- Job: holds two charging contacts under the tail of a delivery robot, so that it can charge from a station on the floor at 29.4 V and 6 A.
- Datum: midway between its two fixing threads, on the chassis underside; z up.
- Chassis: M4 threads at x ±50, y 0; the two leads come down through a 20 mm hole at the datum.
- Contacts: copper plates 26 (x) x 32 (y) x 1.5 mm, corners R4, centred at x ±19, charging faces at z -52.5. Each has an M4 stud pointing up, with washer, nuts and a cable lug above the block's floor; the lug stands 15 mm high.
- The station's pins press up with 20 N each.
- Room: x ±85 (castors swing beyond), y -60 to +40.
- Wet-mopped floors below. 3,000 a year.

The contacts hang 52 mm below the chassis and their nuts must be reached from above, so a cup open at the top does the job. It is injection moulded in flame-retardant PC-ABS, since it holds live metal.

The cup is 80 x 42 mm at its foot with 2.5 mm walls that lean 1.4 degrees for the mould. Its closed floor keeps splashes from below off the lugs. A 3 mm flange, 116 x 50 mm, takes the two M4 screws through 4.5 mm holes.

Each contact lies in a pocket 1 mm deep with 0.15 mm of play. The pocket stops the plate turning while its nut is tightened, and leaves 0.5 mm standing proud for the pins. Between the pockets 11.7 mm of plastic separates the poles. Above them 2.5 mm of floor remains, enough for 20 N a pin.

The part in FreeCAD (millimetres):

```python
"""Dock block. z = 0 is the ground under the robot; the brief's datum lies at z = 84 (CHASSIS_Z)."""

import math
import FreeCAD as App
import Part
from FreeCAD import Vector

WALL = 3
THIN_WALL = 2.5
THIN_R = 1.2
CHASSIS_Z = 84
DOCK_Z = 33
DOCK_PITCH = 38
DOCK_SCREW_X = 50
CONTACT = (26, 32, 4)
CONTACT_POCKET = 1


def oblong(w, h, r, x=0, y=0, z=0):
    """A wire around a rectangle with rounded corners, at height z."""
    runs = []
    for a, b in ((1, -1), (1, 1), (-1, 1), (-1, -1)):
        cx, cy = x + a * (w / 2 - r), y + b * (h / 2 - r)
        on_side = Vector(cx + a * r, cy, z)
        middle = Vector(cx + a * r * math.sqrt(0.5), cy + b * r * math.sqrt(0.5), z)
        on_end = Vector(cx, cy + b * r, z)
        runs.append((on_end, middle, on_side) if a * b < 0 else (on_side, middle, on_end))
    edges = []
    for run, following in zip(runs, runs[1:] + runs[:1]):
        edges.append(Part.Arc(*run).toShape())
        edges.append(Part.LineSegment(run[-1], following[0]).toShape())
    return Part.Wire(edges)


def along_z(wire, height):
    return Part.Face(wire).extrude(Vector(0, 0, height))


def drill_through(holes, z0, z1):
    """Upright holes from {diameter: places}."""
    return [Part.makeCylinder(d / 2, z1 - z0, Vector(x, y, z0)) for d, places in holes.items() for x, y in places]


def dock_cup(inset, z1):
    def at(z):
        draft = (z - DOCK_Z) * 0.05
        return oblong(80 - 2 * inset + draft, 42 - 2 * inset + draft, 6 - inset, z=z)

    z0 = DOCK_Z + inset if inset else DOCK_Z - CONTACT_POCKET
    return Part.makeLoft([at(z0), at(z1)], True, True)


def inside_corners(part):
    """The sharp inside edges: around the cup's floor and where the cup meets the flange."""
    found = []
    for edge in part.Edges:
        centre = edge.CenterOfMass
        if abs(centre.x) < DOCK_SCREW_X - 5 and abs(centre.y) < 24:
            for level in (DOCK_Z + THIN_WALL, CHASSIS_Z - WALL):
                if all(abs(v.Z - level) < 0.01 for v in edge.Vertexes):
                    found.append(edge)
    return found


flange = along_z(oblong(2 * DOCK_SCREW_X + 16, 50, 8, z=CHASSIS_Z - WALL), WALL)
dock = dock_cup(0, CHASSIS_Z - 1).fuse(flange)
dock = dock.cut(dock_cup(THIN_WALL, CHASSIS_Z + 1))
dock = dock.makeFillet(THIN_R, inside_corners(dock))

# the pockets key the contacts
w, h, r = [size + 0.3 for size in CONTACT]
for s in (1, -1):
    dock = dock.cut(along_z(oblong(w, h, r, s * DOCK_PITCH / 2, z=DOCK_Z - 2), 2))

holes = {4.5: [(s * DOCK_SCREW_X, 0) for s in (1, -1)], 4.3: [(s * DOCK_PITCH / 2, 0) for s in (1, -1)]}
for hole in drill_through(holes, DOCK_Z - 1, CHASSIS_Z + 1):
    dock = dock.cut(hole)

result = dock
Part.show(result)
```
